- Closes the jet of a reagent dispenser between uses and catches a last drop. It goes on from below and comes off by hand.
- Datum: the jet's end, heights upward. The tip widens from 2.4 mm to 4.6 mm across. At 5 mm the 5 mm spout tube begins. A pressed-in shank swells it to about 5.1 mm up to 8 mm. The arm round the tube ends at 14.3 mm.
- A tether keeps the cap from getting lost. Its flat ring, 0.5 mm thick with a 13.4 mm bore, lies 11 mm up and must be free to turn.
- Air has to escape as the cap goes on.
- It must stay on by itself.
- Wetted by water, ethanol, bleach solution and dilute acids, at 10 to 30 °C.
- Yearly need: 8,000.

A plain tight bore would grip differently with every small change in tube size. Here a round bead, 4.87 mm across, grips the tube on a lip only 0.5 mm thick and 4 mm long. One slit lets the lip spring open and the air out. The bead sits 9.7 mm above the jet, past the swollen end, so the cap has to ride over a slight hump to come off. Below the lip the bore is 5.24 mm and clears the tube.

The floor lies 3.5 mm under the jet. The space between holds about 0.05 ml, roughly one drop.

The tether's ring runs in a groove 13.2 mm across and 0.8 mm high. It is pushed on from below over a cone and a 14.2 mm flange, which stretches it by 0.8 / 13.4 = 6 %. The 15 mm rim above stops it.

PP stands the liquids and flexes well. The cap is moulded, with two slides for the groove, and flutes outside give the fingers a hold. The bead is 5.24 - 4.87 = 0.37 mm narrower than the bore below it, so the core needs two parts: the sleeve round the lip draws first, by more than 4 mm, and the lip can then spring open as the pin leaves the bead.

The model, in CadQuery:

```python
"""Nozzle cap. Origin at its foot, 5.5 mm below the jet's end; CAP_Z, CAP_TOP and TETHER_Z are heights above the bench."""

import cadquery as cq

SPOUT_TUBE = (5, 1)
CAP_Z = 152.5
CAP_TOP = 171.3
CAP_GROOVE = 6.6
TETHER_Z = 169
CAP_GRIP, CAP_BEAD_Z, CAP_LIP = 0.1, 15.2, (0.5, 12, 16)  # the bead's interference on the tube, 0.13 once its corner is rounded, and its height; the lip's wall, root and mouth


def spin(*points):
    """Revolves an outline of (r, z) about Z; (r, z, R) rounds that corner."""
    corners = [p[:2] for p in points]
    outline = cq.Sketch().polygon(corners + corners[:1])
    for p in points:
        if len(p) == 3:
            corner = cq.selectors.NearestToPointSelector((p[0], p[1], 0))
            outline = outline.reset().vertices(corner).fillet(p[2])
    return cq.Workplane("XZ").placeSketch(outline.reset()).revolve(360, (0, 0, 0), (0, 1, 0))


def flute(count, radius, low, high):
    """Round grooves about Z, whose floor runs from low to high, both (r, z)."""
    way = cq.Vector(high[0] - low[0], 0, high[1] - low[1])
    centre = cq.Vector(low[0], 0, low[1]) + cq.Vector(way.z, 0, -way.x).normalized() * radius
    groove = cq.Workplane(cq.Plane(centre, (0, 1, 0), way)).circle(radius).extrude(way.Length).val()
    return cq.Workplane("XY").polarArray(0, 0, 360, count).eachpoint(lambda loc: groove.moved(loc))


top, groove, (wall, root, mouth) = CAP_TOP - CAP_Z, TETHER_Z - CAP_Z, CAP_LIP
bore, bead = SPOUT_TUBE[0] / 2 + 0.12, (SPOUT_TUBE[0] - CAP_GRIP) / 2

cap = (
    spin((0, 0), (3.1, 0, 0.8), (5.5, 7, 20), (5.9, 13.2), (0, 13.2))
    .cut(flute(10, 1.1, (2.7, -0.5), (4.95, 8)))
    .cut(flute(10, 1.1, (4.7, 7), (5.4, 13.5)))
)
cap = cap.union(
    spin((0, 13.2), (5.9, 13.2), (7.1, groove - 1), (7.1, groove - 0.4), (CAP_GROOVE, groove - 0.4), (CAP_GROOVE, groove + 0.4), (7.5, groove + 0.4), (7.2, top, 0.7), (0, top))
)
cap = cap.cut(
    spin((0, 2), (1.4, 2), (bore - 0.07, 4.2), (bore, root - 1), (bore, 2 * CAP_BEAD_Z - mouth), (bead - 0.1, CAP_BEAD_Z, 1.5), (bore, mouth), (bore + wall, mouth),
         (bore + wall + 0.05, root), (4.4, root), (4.7, top), (0, top))
)  # a round bead on a thin lip grips the tube
slit = (
    cq.Workplane("XZ", origin=(0, 0, root))
    .rect(bore + 2 * wall, top - root, centered=False)
    .revolve(20, (0, 0, 0), (0, 1, 0))
    .rotate((0, 0, 0), (0, 0, 1), 20)
)
cap = cap.cut(slit)  # a slit lets the lip spring and the air pass

result = cap
```
